A robot's black head needs a white line down the left edge of its face, sweeping back along the top.

- Datum: the axis about which the head nods. x is to the left, y to the back, z up.
- Head's left side, as (x, z): (30, -36), (52, -8), (61, 66), (66, 135), with the bends rounded by 50 and 400 mm. The part lies on this surface.
- The side is straight from front to back as far as about y = 15 at the top, then rounds away with a 50 mm radius.
- Face: flat, at y = -68. A visor stands on it to y = -76, its edge at x = 63 at the top.
- Crown: z = 134, with a microphone disc on it that must stay free.
- Room outward: 10 mm from the head's side.
- Loads: knocks and handling. The head turns and nods indoors.
- 100 a year.

This is a thin curved strip with a changing outline, wanted a hundred times a year. That suits nylon powder printing: no tool, and the inner face can copy the head's side exactly. It is painted white.

It is 4 mm thick throughout. Along the face it is about 20 mm wide at the height of the nodding axis and broadens upward, then sweeps back to y = 48 at the top. The front edge stands up to 4 mm ahead of the face, beside the visor, so the white line also shows from the front.

Behind about y = 15 the head rounds away, and the trim runs on straight as a free fin. That keeps the line of the head long, but it is also the part most exposed to knocks. The top ends at z = 134.5, level with the crown to half a millimetre, so the microphone stays clear. The strip is glued to the head's side, without visible screws.

The part in OpenSCAD (millimetres):

```openscad
// Left head trim.

$fn = 360;

FAR = 600;

HEAD_FRONT = symmetric([[30, -36, 0], [52, -8, 50], [61, 66, 400], [66, 135, 0]]); // x, z, radius
TRIM = [[-72, -22, 4], [-62, -26, 6], [-52, 0, 40], [-44, 82, 70], [46, 122, 3], [48, 136, 2], [-70, 136, 24]]; // y, z, radius
TRIM_T = 4;

// The whole outline from the corners of its half at u > 0.
function symmetric(half) = [
    each half,
    for (i = [len(half) - 1 : -1 : 0]) [-half[i][0], half[i][1], half[i][2]]
];

function xy(p) = [p[0], p[1]];
function unit(v) = v / norm(v);

// The points of one corner, rounded between the directions come and go.
function bend(point, come, go, radius) =
    let (
        angle = atan2(cross(come, go), come * go),
        side = sign(angle),
        heading = atan2(come[1], come[0]),
        reach = radius * tan(abs(angle) / 2),
        centre = point - come * reach + side * radius * [-come[1], come[0]],
        steps = max(2, ceil(abs(angle) * $fn / 360))
    )
    radius == 0 ? [point] : [
        for (i = [0 : steps])
            let (a = heading + angle * i / steps)
            centre + side * radius * [sin(a), -cos(a)]
    ];

// An outline through corners [u, v, radius].
module outline(corners) {
    n = len(corners);
    polygon([
        for (k = [0 : n - 1])
            let (
                point = xy(corners[k]),
                before = xy(corners[(k + n - 1) % n]),
                after = xy(corners[(k + 1) % n])
            )
            each bend(point, unit(point - before), unit(after - point), corners[k][2])
    ]);
}

// The wall around the head, open at the top; x, z.
module wall() {
    difference() {
        offset(delta = TRIM_T) outline(HEAD_FRONT);
        outline(HEAD_FRONT);
        translate([-FAR, HEAD_FRONT[3][1] - 0.5]) square([2 * FAR, FAR]);
    }
}

module head_trim() {
    intersection() {
        rotate([90, 0, 0])
            linear_extrude(height = 2 * FAR, center = true) wall();
        translate([30, 0, 0]) rotate([90, 0, 90])
            linear_extrude(height = FAR - 30) outline(TRIM);
    }
}

head_trim();
```
